A servo's output gear has to turn its position sensor without pushing the sensor's shaft sideways, although the two axes may be up to 0.2 mm apart in any direction. This piece links them.
- Sensor shaft: 3 mm thick, with two flats 2 mm apart; needs 1 N mm to turn. The flats reach 5.3 mm above the slot's floor.
- Gear: acetal, with a slot 5.13 wide, 7.8 long and 1.4 high across the axis, square to the flats. Its floor is a bronze bush face with a 5 mm bore.
- Above the slot is a round bore, 4.9 wide and 4.2 deep, narrowing by 1 degree a side.
- Play between piece and shaft would make the arm hunt.
- Travel ±100 degrees; 300,000 a year.

Two slides at right angles take up the offset. The plate, 5.1 mm wide and 7.4 mm long, slides 0.2 mm each way along the gear's slot. Its window is longer than the shaft, so it also slides along the flats.

Play at the shaft is removed by two spring jaws that stand up into the bore, 0.8 mm thick and 2.4 mm long. Relaxed, their tips are 1.8 mm apart, so each is bent by 0.1 mm on the 2 mm flats. By estimate each presses with about 2 N. The pair then resists about 2 x 2 x 1 = 4 N mm before a jaw lifts, against the 1 N mm needed. That leaves room for the plastic to relax by half.

Acetal is springy and slides well. The piece is moulded, with one tapered blade forming both the window and the jaws' inner faces. In the slot 0.03 mm of play remains, about 0.3 degrees each way.

CAD program (CadQuery, mm):

```python
"""Drive plate. Drawn with its jaws relaxed."""

from math import atan2, degrees, radians, tan
import cadquery as cq

SMALL_LEAD_IN = 0.2
DRIVE_D, DRIVE_W, DRIVE_T = 7.4, 5.1, 1.2
DRIVE_WINDOW = (2.3, 3.6)  # at the plate's underside; it narrows up to the jaws' tips
JAW_T, JAW_W, JAW_L, JAW_BITE = 0.8, 2.4, 2.4, 0.1  # each jaw bends by more than the moulding scatters
POT_FLATS = 2


def jaw_lean():
    """The angle at which the window narrows, so that the jaws' tips bite on the potentiometer's flats."""
    return degrees(atan2((DRIVE_WINDOW[0] - POT_FLATS) / 2 + JAW_BITE, DRIVE_T + JAW_L))


def drive_window():
    return cq.Workplane("XY").rect(*DRIVE_WINDOW).extrude(DRIVE_T + JAW_L, taper=jaw_lean())


root_gap = DRIVE_WINDOW[0] - 2 * DRIVE_T * tan(radians(jaw_lean()))
jaws = (
    cq.Workplane("XY")
    .workplane(offset=DRIVE_T)
    .rect(root_gap + 2 * JAW_T, JAW_W)
    .extrude(JAW_L, taper=jaw_lean())
)
plate = (
    cq.Workplane("XY")
    .circle(DRIVE_D / 2)
    .extrude(DRIVE_T)
    .intersect(cq.Workplane("XY").box(DRIVE_D, DRIVE_W, DRIVE_T, centered=(True, True, False)))
    .union(jaws)
    .cut(drive_window())
)
window_edges = plate.faces("<Z").val().innerWires()[0].Edges()
plate = plate.newObject(window_edges).chamfer(SMALL_LEAD_IN)

result = plate
```
